Stiffener for the free edge of a sheet steel service door, two doors per vending machine, 400 a year.

- Door: 1,160 high, 1.5 mm sheet, hinged at the far side and held by one lock at mid-height.
- Datum: x from the free edge towards the hinges, y inward from the sheet's inner face, z from the lock.
- Worst load: someone pulls at a free corner with 100 N, 580 from the lock. The gap there must stay under 12 mm.
- The lock's barrel is 19 wide, centred at x 38. Vent slots begin at x 223.
- The closed door covers an opening in the frame that starts at x 18 and runs from z -560 to 560. Whatever stands behind the sheet has to enter it.
- Equipment inside begins at y 49.
- Dry, indoors, painted with the door.

With one lock at mid-height, each half of the free edge is a lever 580 mm long, and the sheet alone is too soft for it. I weld on a rectangular tube, 30 × 20 × 2 mm in S235. It is stock, and needs only two saw cuts.

The 30 mm side stands away from the sheet, in the direction of the pull. That gives about 19,400 mm⁴, nearly twice what the tube has lying flat. The stress is 100 × 580 × 15 / 19,400 = 45 MPa. The lock is a pivot, not a clamp, so the door first tilts until its other corner meets the frame, 2 mm away, and the pulled corner moves out by as much. Then both halves of the tube bend, and each adds 1.6 mm. The frame pushes back on the other corner with the same 100 N, so the sheet's own give counts at both corners, about 1.4 mm each. With the 2 mm that the shut door already stands off the frame, I expect a gap of about 10 mm at the pulled corner, under the 12 allowed but still to be tested.

It lies at x 52 to 72, 4.5 mm clear of the lock's barrel, so it stays near the free edge. At 1,110 mm long it enters the frame's opening with 5 mm to spare at each end.

The model, in CadQuery:

```python
"""Rear stile, drawn about its own axis: x here is the brief's y, y is the brief's x, and z = 0 is the tube's lower end, 555 below the lock."""

import cadquery as cq

STOUT = 2
STILE = (30, 20)
REAR_STILE_L = 1110


def bar(w, h, length, r):
    return cq.Workplane("XY").rect(w, h).extrude(length).edges("|Z").fillet(r)


def stile(length):
    outer = bar(*STILE, length, 2 * STOUT)
    bore = bar(STILE[0] - 2 * STOUT, STILE[1] - 2 * STOUT, length, STOUT)
    return outer.cut(bore)


result = stile(REAR_STILE_L)
```
